- Job: the straight link between elbow and wrist of a small robot arm. It should look waisted, and cables run inside it.
- Datum: the elbow socket's face, z toward the wrist.
- Elbow socket: bore 74 mm, 19 deep, outside diameter 88.
- Wrist socket: its face at z = 257; bore 68 mm, 19 deep, outside diameter 78.
- Both are cast aluminium. Each has two countersunk cross holes for M3, opposite each other along y, 9 mm in from its face.
- Peak bending is 200 Nm at the elbow end; peak twist is 54 Nm.
- The cables need a way of at least 30 mm.
- The joint may not work loose under reversing loads.
- Indoor use; 120 a year.

Reversing loads rule out a joint that relies on a few small screws, so both ends are spigots for bonding. They are 18 mm long and 0.06 mm smaller than their sockets, which leaves a thin, even film. At the wrist, 54 Nm over a 68 mm spigot puts only 0.4 MPa of shear on the adhesive. Bending at the elbow loads it far more: 200 Nm / 77,400 mm³ (π × 37² × 18) = 2.6 MPa at the peak. A toughened epoxy bears about 20 MPa once and about 5 MPa under reversing loads, so the bond holds. Two tapped M3 holes in each spigot take the cross screws, which hold the link in line while it cures.

The tube is turned from thick 6061-T6 tube. Outside it runs from 88 mm at the elbow to a 74 mm waist at z = 167, and out to 78 mm, flush with both sockets. The bore falls from 67 to 61 mm, far more than the cables need.

The thinnest places are the two spigots, with 3.5 mm walls. The elbow's bears the most bending: 200 Nm / 12,900 mm³ = 16 MPa. At the waist the wall is 6.5 mm, which keeps the link stiff where it is slimmest.

CAD program (build123d, mm):

```python
"""Forearm tube."""

from collections import namedtuple
from functools import cache
from types import SimpleNamespace as Sizes
from build123d import *

SHOULDER_OFFSET = 146
FOREARM = 379
WRIST_OFFSET = 106
BOARD_T = 1.6
WAVE_SPRING = 1
BOARD_ROOM = 16
ENCODER = Sizes(gap=1.3, t=2, hub=2.2)  # magnet discs: from the board's face, thickness, hub
DISC_CLAMP = Sizes(h=5, wall=4, m=3, angle=90)  # hub and set screw of the joint's disc
TUBE_BUSH = Sizes(wall=1, length=3, flange=0.8)
BOND = 0.06
LARGE = Sizes(
    name="Large", r=59, wall=4, branch_z=61, collar_r=56, next_face=SHOULDER_OFFSET - 61, band_w=16, band_d=113, slant_z=95, bezel_z=108.5, blend=8,
    socket_r=56, socket_end=80, socket_d=100, socket_blend=16, cross_m=4, cross_length=10,
    bearing=(30, 106, 13), race=76, outer_circle=96, inner_circle=42, screws=12, inner_screws=8, outer_m=4, inner_m=8, outer_length=60, inner_length=30,
    web=6, fillet=1, web_d=88, cup_d=82, boss_d=54, boss_h=8, gear_end=55, wave_h=13,
    ball=(25, 37, 7), ball_rings=(28.84, 29.24), ball_lip=33.6, seal=(32, 4), front_z=61, stator_z=69, stator=(85, 52, 22), nest=3.5, sleeve_d=104, plate_circle=94, post_circle=78, lead_r=34, lead_d=2, lead_hole=6.5,
    retainer=Sizes(d=52, circle=44, length=16), clip=Sizes(groove=23.9, w=1.3, t=1.2, wall=2), preload=80,
    shaft_bore=18, tube_d=16, brake=(60, 12), brake_circle=52, board_d=100, post=18, disc_d=34.5, chip_r=13.5,
    spigot_d=98, spigot_h=19, skirt_d=82, rim_d=68, floor=8, seat_d=107, radial=10, radial_m=4, radial_z=8.5, radial_length=12, cord=1.5, dowel_r=44.5,
    size=32, motor="1.6 Nm 500 W", holds=1.5, grams=Sizes(bearing=720, gear=890, stator=480, rotor=160, brake=260))
SMALL = Sizes(
    name="Small", r=44, wall=3.5, branch_z=46, collar_r=41.5, next_face=WRIST_OFFSET - 46, band_w=12, band_d=85, slant_z=73, bezel_z=82.5, blend=4,
    socket_r=39, socket_end=60, socket_d=68, socket_blend=10, cross_m=3, cross_length=8,
    bearing=(16, 70, 12), race=41, outer_circle=57, inner_circle=24, screws=6, inner_screws=6, outer_m=3, inner_m=5, outer_length=40, inner_length=25,
    web=5, fillet=2, web_d=50, cup_d=43, boss_d=32, boss_h=7, gear_end=34, wave_h=7,
    ball=(17, 26, 5), ball_rings=(19.88, 20.28), ball_lip=23.5, seal=(23, 3), front_z=39, stator_z=47, stator=(50, 30, 14), nest=0, sleeve_d=66, plate_circle=58, post_circle=58, lead_r=20.5, lead_d=1.4, lead_hole=5,
    retainer=Sizes(d=43, circle=34, length=12), clip=Sizes(groove=16.2, w=1.1, t=1, wall=1.5), preload=40,
    shaft_bore=13, tube_d=12, brake=(46, 10), brake_circle=38, board_d=74, post=15, disc_d=30, chip_r=11.25,
    spigot_d=72, spigot_h=14, skirt_d=58, rim_d=48, floor=6, seat_d=79, radial=6, radial_m=3, radial_z=6.2, radial_length=10, cord=1, dowel_r=32,
    size=17, motor="0.4 Nm 180 W", holds=0.4, grams=Sizes(bearing=300, gear=190, stator=130, rotor=50, brake=110))
for joint in (LARGE, SMALL):
    joint.web_z = joint.bearing[2] + joint.web
    joint.sleeve_z, joint.wave_z = joint.gear_end + 2, joint.gear_end - 1 - joint.wave_h
    joint.nose_z, joint.retainer_z, joint.clip_z = joint.gear_end + 0.3, joint.front_z + joint.ball[2], joint.front_z - joint.clip.t
    joint.rotor_z = joint.stator_z + 1 + joint.nest
    joint.plate_z = joint.stator_z + joint.stator[2] + 2
    joint.rear_z = joint.plate_z - 1 - joint.nest  # the rear bearing nests under the winding's end
    joint.brake_z = joint.rear_z + joint.ball[2] + WAVE_SPRING + 1.5
    joint.board_z = joint.brake_z + joint.post
    joint.board_top = joint.board_z + BOARD_T
    joint.lid_z, joint.tube_end = joint.board_top + BOARD_ROOM, joint.board_top + ENCODER.gap + ENCODER.t + DISC_CLAMP.h
    joint.board_hole = joint.tube_d + 2 * TUBE_BUSH.wall + BOND
ELBOW = Sizes(r=57, centre=47, socket_r=44, socket_end=62, socket_d=74, wall=4, cross_m=3, cross_length=10)
SPIGOT, CROSS_SCREW = 18, 9  # the tubes' bonded ends
FOREARM_TUBE = Sizes(length=FOREARM - ELBOW.socket_end - SMALL.socket_end, ends=(ELBOW, SMALL), waist=74, waist_at=0.65, bores=(67, 61, 61))
PITCH = {3: 0.5, 4: 0.7, 5: 0.8, 6: 1, 8: 1.25, 10: 1.5, 12: 1, 20: 1.5, 22: 1}
Bore = namedtuple("Bore", "at along d depth blind tap sink counter ream pitch", defaults=(False, 0, 0, None, False, 0))


def moved(bores, place):
    return [b._replace(at=tuple((place * Pos(b.at)).position), along=tuple((place * Pos(b.along)).position - place.position)) for b in bores]


def radially(bores, angles):
    return [b for angle in angles for b in moved(bores, Rot(0, 0, angle))]


def outline(points, plane=Plane.XY):
    """A face through corner points; a third number rounds that corner."""
    with BuildSketch(plane, mode=Mode.PRIVATE) as sketch:
        with BuildLine():
            Polyline(*(p[:2] for p in points), close=True)
        make_face()
        for x, y, r in (p for p in points if len(p) > 2 and p[2]):
            fillet(sketch.vertices().sort_by_distance((x, y, 0))[0], r)
    return sketch.sketch


def section(points):
    """Half the section of a round piece, as (radius, z)."""
    return outline(points, Plane.XZ)


@cache
def drill_shape(d, depth, blind, tap, sink, counter):
    r, lead = d / 2, 1
    if counter:
        mouth = [(counter[0] / 2, -lead), (counter[0] / 2, counter[1]), (r, counter[1])]
    else:
        mouth = [(sink / 2, -lead), (sink / 2, 0), (r, sink / 2 - r)] if sink else [(r, -lead)]
    if not blind:
        end = [(r, depth + 0.01), (0, depth + 0.01)]
    else:
        core, more = ((d - PITCH[tap]) / 2, 3 * PITCH[tap]) if tap else (r, 0)
        end = [(r, depth), *([(core, depth), (core, depth + more)] if more else []), (0, depth + more + 0.6 * core)]
    return Solid.revolve(section([(0, -lead), *mouth, *end]).face(), 360, Axis.Z)


def drill(bores):
    add([drill_shape(*b[2:8]).moved(Plane(b.at, z_dir=b.along).location) for b in bores], mode=Mode.SUBTRACT)


def tube_bores(t):
    ends = zip(t.ends, (-CROSS_SCREW, t.length + CROSS_SCREW), t.bores[::2])
    return radially([Bore((s.socket_d / 2, 0, z), (-1, 0, 0), s.cross_m, (s.socket_d - bore) / 2 + 0.3, tap=s.cross_m) for s, z, bore in ends], (90, 270))


def tube_profile(t):
    (first, last), (a, m, b), z = t.ends, (d / 2 for d in t.bores), t.length * t.waist_at
    p, q, end = (first.socket_d - BOND) / 2, (last.socket_d - BOND) / 2, t.length + SPIGOT
    with BuildSketch(Plane.XZ, mode=Mode.PRIVATE) as half:
        with BuildLine():
            Polyline((last.socket_r, t.length), (q, t.length), (q, end - 0.8), (q - 0.8, end), (b, end), (b, t.length - 10), (m, z), (a, 10), (a, -SPIGOT), (p - 0.8, -SPIGOT), (p, 0.8 - SPIGOT), (p, 0), (first.socket_r, 0))
            TangentArc((t.waist / 2, z), (first.socket_r, 0), tangent=(0, -1))
            TangentArc((t.waist / 2, z), (last.socket_r, t.length), tangent=(0, 1))
        make_face()
    return half.sketch


t = FOREARM_TUBE

with BuildPart() as link:
    revolve(tube_profile(t), Axis.Z)
    drill(tube_bores(t))

result = link.part
```
